This is the main housing of an exposed thermostatic shower mixer. It hangs on a tiled wall and carries everything else. Depths are from the wall, other distances from the main axis, which is square to it.

- Cartridge, fitted from the front: 42.8 mm diameter, then 44.3 mm from depth 60.8 to 71. Its O-ring (40 × 2) lies at 57.2.
- An M8 dog-point screw from below, at depth 65.5, holds the cartridge against 1.45 kN.
- On each side, at depth 43, a cartridge seal 23 mm long and 18 mm wide presses round the supply port. Mixed water leaves the cartridge at depth 16 to 23.
- Inlet elbows at depth 43: M20 × 1 thread 29 to 39 mm out, O-rings on a 22.3 mm land at 42.5 and 45.5. All shift 3 mm either way.
- Outlet upward at depth 25: M22 × 1, O-ring 38 mm up; a lock ring bears at 41.
- Shroud in front of 71: 63 mm bore, M4 screw from below at 74.5.
- 10 bar static. 20,000 a year.

Mixed water must get round the cartridge to the outlet while both supplies stay apart. That takes a hollow no cutter can reach, so I cast the body in brass CC754S in a metal die over a sand core, then machine the seats and threads.

The cored room is 54 mm across. It passes above and below two pads, 25 mm wide, on which the 18 mm port seals press. The round wall is 4.5 mm: at 10 bar, 1 × 27 / 4.5 = 6 N/mm².

The cartridge bore is 43 mm and opens through a taper to 44.5 mm, so the O-ring is squeezed only near the end of its way in. The front register is hollow, but a pad is left at the bottom. It puts 8.5 mm of metal in front of the M8 screw instead of 1.5 mm.

A boss below, in line with the outlet, gives the core another support and is closed by a plug. An 86 mm flange takes four wall screws on the diagonals, clear of the inlets and outlet.

The part in CadQuery (millimetres):

```python
"""Body."""

import cadquery as cq

INLET_DEPTH = 43
NECK_DEPTH = 25
PLAY = 0.2  # on the diameter of pieces that are pushed together
M4 = (4, 0.7)
M20 = (20, 1)
M22 = (22, 1)
M8_COARSE = (8, 1.25)
FLANGE_D, FLANGE_T, FLANGE_ROOT, FLANGE_BEVEL, BARREL_D, BODY_L, DIAL_D = 86, 7, 8.5, 3, 63, 71, 68
SCREW_CIRCLE, SCREW_HOLE, SCREW_SEAT_D, SCREW_SEAT = 77, 4.5, 8.5, 7
BOSS_D, BOSS_X, NECK_D, NECK_TOP, DRAIN_D, DRAIN_FOOT, BOSS_BLEND = 28.5, 50, 29, 41, 26, 40, 6.5
JACKET_D, JACKET_HEIGHT, JACKET, PAD_W, PAD_FROM, INLET_PORT_D = 54, 50, (4.5, 51), 25, 28, 11
BORE_D, MOUTH_D, BORE_LEAD, REGISTER_D, REGISTER_BORE, REGISTER_L = 43, 44.5, (59, 61), 62.8, 57, 7
KEEPER_DEPTH = 65.5
KEEPER_PAD = 21.5  # from the axis to the pad in front of the cartridge's M8 screw, as cast
SEAL_BORE, INLET_MOUTH_L, NECK_MOUTH_L, MOUTH_L, INLET_FLOOR, OUTLET_FLOOR = 22.5, 13, 6.5, 3, 24, 20
PLUG_MOUTH_D = 20.5
LEAD_L = 1.4  # a lead-in of 20 degrees for an O-ring, 1 mm wider than its bore
SPOT_DEPTH = 1.5
GRUB_GROOVE = M4[0] + PLAY
TO_TOP, TO_BOTTOM = cq.Location((0, 0, 0), (1, 0, 0), -90), cq.Location((0, 0, 0), (1, 0, 0), 90)
TO_RIGHT, TO_LEFT = cq.Location((0, 0, 0), (0, 1, 0), 90), cq.Location((0, 0, 0), (0, 1, 0), -90)


def section(*corners):
    """Half a section about Z from corners (diameter, z); a third value rounds the corner, or chamfers it if negative."""
    points = [(d / 2, z) for d, z, *_ in corners]
    sketch = cq.Sketch().polygon([*points, points[0]])
    for d, z, size in (c for c in corners if len(c) == 3):
        corner = sketch.reset().vertices(cq.selectors.NearestToPointSelector((d / 2, z, 0)))
        if size > 0:
            corner.fillet(size)
        else:
            corner.chamfer(-size)
    return sketch.reset()


def turn(*corners, at=cq.Location()):
    solid = cq.Workplane("XZ").placeSketch(section(*corners)).revolve(360, (0, 0, 0), (0, 1, 0))
    return cq.Workplane(obj=solid.val().moved(at))


def bore(d, start, end, at=cq.Location()):
    return turn((0, start), (d, start), (d, end), (0, end), at=at)


def ring_seat(d, face, length, at=cq.Location()):
    return turn((0, face - length), (d, face - length), (d, face - 0.5), (d + 1, face), (0, face), at=at)


def blends(part):
    """The curves along which two round bodies run into each other."""
    return part.edges("%BSPLINE")


def core_d(thread):
    return round(thread[0] - thread[1], 1)


NECK, DRAIN = cq.Location((0, 0, NECK_DEPTH)) * TO_TOP, cq.Location((0, 0, NECK_DEPTH)) * TO_BOTTOM
HOT_BOSS, COLD_BOSS = cq.Location((0, 0, INLET_DEPTH)) * TO_LEFT, cq.Location((0, 0, INLET_DEPTH)) * TO_RIGHT
SOCKETS = [(NECK, NECK_TOP, SEAL_BORE, NECK_MOUTH_L, M22, OUTLET_FLOOR), (DRAIN, DRAIN_FOOT, PLUG_MOUTH_D, MOUTH_L, M20, OUTLET_FLOOR),
           *((boss, BOSS_X, SEAL_BORE, INLET_MOUTH_L, M20, INLET_FLOOR) for boss in (HOT_BOSS, COLD_BOSS))]
KEEPER = cq.Location((0, 0, KEEPER_DEPTH)) * TO_BOTTOM
SPOT = cq.Location((0, 0, BODY_L + REGISTER_L / 2)) * TO_BOTTOM
SPOT_FLOOR = REGISTER_D / 2 - SPOT_DEPTH


def body_outside():
    sunk = BARREL_D - 0.2  # flange and lip blend into the barrel
    body = (
        cq.Workplane("XY", origin=(0, 0, -10))
        .circle(BARREL_D / 2)
        .extrude(BODY_L + 8)
        .rotate((0, 0, 0), (0, 0, 1), 45)
    )
    for place, d, end in (NECK, NECK_D, NECK_TOP), (DRAIN, DRAIN_D, DRAIN_FOOT):
        body = body.union(turn((0, 20), (d + (end - 20) / 10, 20), (d, end), (0, end), at=place))
    for place in HOT_BOSS, COLD_BOSS:
        body = body.union(turn((0, 20), (BOSS_D, 20), (BOSS_D, BOSS_X), (0, BOSS_X), at=place))
    body = blends(body).fillet(BOSS_BLEND)
    below = cq.Workplane("XY", origin=(0, 0, FLANGE_BEVEL)).rect(2 * FLANGE_D, 2 * FLANGE_D).extrude(-20)
    flange_and_lip = turn(
        (0, 0), (FLANGE_D, 0, -FLANGE_BEVEL), (FLANGE_D, FLANGE_T, 2.5), (sunk, FLANGE_ROOT, 2.5), (sunk, BODY_L - 6, 5),
        (DIAL_D, BODY_L - 3, 1), (DIAL_D, BODY_L, 0.8), (0, BODY_L))
    return body.cut(below).union(flange_and_lip)


def body_jacket():
    """The cored room for mixed water; it passes above and below the two pads on which the cartridge's ports seal."""
    room = (
        cq.Sketch()
        .circle(JACKET_D / 2)
        .rect(2 * JACKET_D, JACKET_HEIGHT, mode="i")
        .clean()
        .vertices()
        .filter(lambda v: abs(v.Center().y) > 1)
        .fillet(10)
        .reset()
    )
    pads = cq.Workplane("XY", origin=(0, 0, PAD_FROM)).box(2 * JACKET_D, PAD_W, JACKET[1], centered=(True, True, False))
    jacket = (
        cq.Workplane("XY", origin=(0, 0, JACKET[0]))
        .placeSketch(room)
        .extrude(JACKET[1] - JACKET[0])
        .cut(pads)
    )
    upright = jacket.edges("|Z").filter(lambda e: abs(abs(e.Center().y) - PAD_W / 2) < 0.1).vals()
    level = jacket.edges().filter(lambda e: e.BoundingBox().zlen < 0.1).vals()
    return jacket.newObject(upright + level).fillet(2.5)


def body_recess(length):
    """The cored hollow of the register; its flat leaves the pad that bears the cartridge's thrust in front of the retaining screw."""
    room = (
        cq.Sketch()
        .circle(REGISTER_BORE / 2)
        .push([(0, -KEEPER_PAD - REGISTER_BORE / 2)])
        .rect(2 * REGISTER_BORE, REGISTER_BORE, mode="s")
        .reset()
        .vertices("<Y")
        .fillet(3)
        .reset()
    )
    return cq.Workplane("XY", origin=(0, 0, BODY_L)).placeSketch(room).extrude(length).edges("<Z").fillet(2)


front = BODY_L + REGISTER_L
body = (
    body_outside()
    .union(turn((0, BODY_L), (REGISTER_D, BODY_L), (REGISTER_D, front, -0.5), (0, front)))
    .cut(body_jacket())
    .cut(body_recess(REGISTER_L))
    .cut(turn((0, PAD_FROM - 3), (BORE_D, PAD_FROM - 3), (BORE_D, BORE_LEAD[0]), (MOUTH_D, BORE_LEAD[1]), (MOUTH_D, BODY_L - LEAD_L),
              (MOUTH_D + 1, BODY_L), (MOUTH_D + 1, front), (0, front)))
)
for boss in HOT_BOSS, COLD_BOSS:
    body = body.cut(bore(INLET_PORT_D, 0, BOSS_X, boss))
body = body.cut(bore(M8_COARSE[0], 0, DIAL_D, KEEPER))
body = body.cut(bore(GRUB_GROOVE, SPOT_FLOOR, DIAL_D, SPOT))
for place, face, mouth_d, mouth_l, thread, floor in SOCKETS:
    body = (
        body.cut(bore(core_d(thread), floor, face, place))
        .cut(bore(thread[0], floor + 1.5 * thread[1], face, place))
        .cut(ring_seat(mouth_d, face, mouth_l, place))
    )
screws = cq.Workplane("XY", origin=(0, 0, SCREW_SEAT)).polarArray(SCREW_CIRCLE / 2, 45, 360, 4)
body = body.cut(screws.circle(SCREW_SEAT_D / 2).extrude(FLANGE_T))
body = body.cut(screws.circle(SCREW_HOLE / 2).extrude(1.5 * FLANGE_T, both=True))

result = body
```
